This piece joins a slim upright to the base plate of a bench stand and keeps it square. Take the floor of the plate's recess as datum.

The recess is 55.2 mm across and 1.5 mm deep. The upright is 16 mm in diameter; its shoulder must land 22 mm above the datum, and below the shoulder it has a spigot 11.96 mm in diameter and 12 mm long. An M6 screw runs up the axis from below into the spigot and clamps everything with about 5 kN. Snatched up by one edge of its handle, the stand adds up to 1.9 N m of tilt.

It is in plain view and gets wiped with detergent and 70% ethanol. Quantity: 3,000 a year.

The foot fills the recess: 55 mm across, with a straight edge 1.5 mm high that ends level with the recess's rim. Above it a shallow cone runs through an 11 mm radius into a 16 mm neck, flush with the upright.

The socket is 12 mm in diameter, 0.04 mm over the spigot, and 13 mm deep. The spare millimetre makes the shoulder land before the spigot bottoms. Below it a 6.6 mm hole clears the screw.

The neck's wall round the socket is 2 mm. After the edge chamfers, the shoulder bears on a ring of about 62 mm², so 5 kN gives 80 MPa, well under the yield of 6061-T6. The tilt is small beside that clamp.

It is turned from bar. Flare, rim and socket are cut in one chucking, so the socket runs true to the foot's edge; the seat is faced afterwards. Anodising finishes it.

The model, in FreeCAD:

```python
"""Collar."""

import math

import FreeCAD as App
import Part
from FreeCAD import Vector

BREAK = 0.3  # chamfer at seams
SEAT_DEPTH = 1.5
SCREW_HOLE = 6.6
COLLAR_D = 55
COLLAR_H = 22
COLLAR_CONE = 3.5  # where its cone would meet the neck
COLLAR_FLARE = 11
POST_D = 16
BORE = 12  # of the socket
SPIGOT_L = 12
SOCKET_L = SPIGOT_L + 1

r, neck = COLLAR_D / 2, POST_D / 2

# The flare is an arc tangent to the cone and the neck
corner = Vector(neck, 0, COLLAR_CONE)
rim = Vector(r, 0, SEAT_DEPTH)
slope = (rim - corner).normalize()
tangent = COLLAR_FLARE / math.tan(slope.getAngle(Vector(0, 0, 1)) / 2)
flare_start = corner + Vector(0, 0, tangent)
flare_end = corner + slope * tangent
centre = flare_start + Vector(COLLAR_FLARE, 0, 0)
flare_middle = centre + (corner - centre).normalize() * COLLAR_FLARE
flare = Part.Arc(flare_start, flare_middle, flare_end).toShape()

outline = Part.makePolygon([
    flare_end,
    rim - slope * BREAK,
    Vector(r, 0, SEAT_DEPTH - BREAK),
    Vector(r, 0, BREAK),
    Vector(r - BREAK, 0, 0),
    # screw hole and socket
    Vector(SCREW_HOLE / 2, 0, 0),
    Vector(SCREW_HOLE / 2, 0, COLLAR_H - SOCKET_L),
    Vector(BORE / 2, 0, COLLAR_H - SOCKET_L),
    Vector(BORE / 2, 0, COLLAR_H - BREAK),
    Vector(BORE / 2 + BREAK, 0, COLLAR_H),
    # neck
    Vector(neck - BREAK, 0, COLLAR_H),
    Vector(neck, 0, COLLAR_H - BREAK),
    flare_start,
])

section = Part.Face(Part.Wire(outline.Edges + [flare]))
collar = section.revolve(Vector(0, 0, 0), Vector(0, 0, 1), 360)

result = collar
Part.show(result)
```
